A thin cover sheet hangs along the front edge of a horizontal plate. A post holds its outer end, but the rest would flap. This part ties the sheet's upper edge to the plate.

- Plate: underside flat, with a land 17 deep behind the sheet. Two M4 screws come down through it, 14 apart along the edge and 6 behind the sheet's inner face; each reaches 9 below the underside.
- Sheet: vertical, with one M3 countersunk screw midway between the two M4, 10 below the plate; it reaches 5 behind the sheet's inner face.
- Load: a 50 N knock at the sheet's free end, 75 from the M3. The post's screws are 32.5 on the other side, so the M3 may pull with 165 N.
- Two per machine, 120 a year.

Three threads in two directions need only a small block, so I mill it from 6061-T6 flat bar: 24 long, 12 deep, 16 high. The M4 threads lie on its centreline, 6 mm from the face that meets the sheet, and the 12 mm depth stays inside the 17 mm land.

The M4 threads are 11 deep for screws that reach 9, and their core holes end 2.9 mm above the bottom, so no hole breaks out. The M3 enters the front face 10 mm down, threaded 6 deep. It passes between the two M4 holes with 3.5 mm of metal on either side.

A pull of 165 N at 10 mm below the plate tips the block with 1.65 N m. Over the 6 mm from screw line to edge this asks 275 N of two M4 screws, which is little. The cross hole is tapped in a jig, since the block is too small to clamp and measure each time.

The model, in FreeCAD:

```python
"""Skirt cleat."""

import FreeCAD as App
import Part
from FreeCAD import Vector

UP = Vector(0, 0, 1)
FRONT = Vector(0, -1, 0)
SIDES = (1, -1)  # right, then left
PITCH = {2: 0.4, 2.5: 0.45, 3: 0.5, 4: 0.7, 5: 0.8, 6: 1, 8: 1.25}
SHEET_SCREW_EDGE = 10  # from the plate's underside down to the M3
CLEAT_W = 24
CLEAT_D = 12
CLEAT_H = 16
CLEAT_BOLT = 7


def drilled(shape, d, depth, way, points):
    """Holes from each point into the shape, on a face that looks along way."""
    for point in points:
        shape = shape.cut(Part.makeCylinder(d / 2, depth, point, way * -1))
    return shape


def tapped(shape, m, depth, way, points):
    """A blind thread, with its core hole three pitches deeper. A thread right through is drilled() at its major diameter."""
    shape = drilled(shape, m, depth, way, points)
    return drilled(shape, m - PITCH[m], depth + 3 * PITCH[m], way, points)


cleat = Part.makeBox(CLEAT_W, CLEAT_D, CLEAT_H, Vector(-CLEAT_W / 2, -CLEAT_D / 2, -CLEAT_H))
cleat = tapped(cleat, 4, 11, UP, [Vector(side * CLEAT_BOLT, 0, 0) for side in SIDES])
cleat = tapped(cleat, 3, 6, FRONT, [Vector(0, -CLEAT_D / 2, -SHEET_SCREW_EDGE)])

result = cleat
Part.show(result)
```
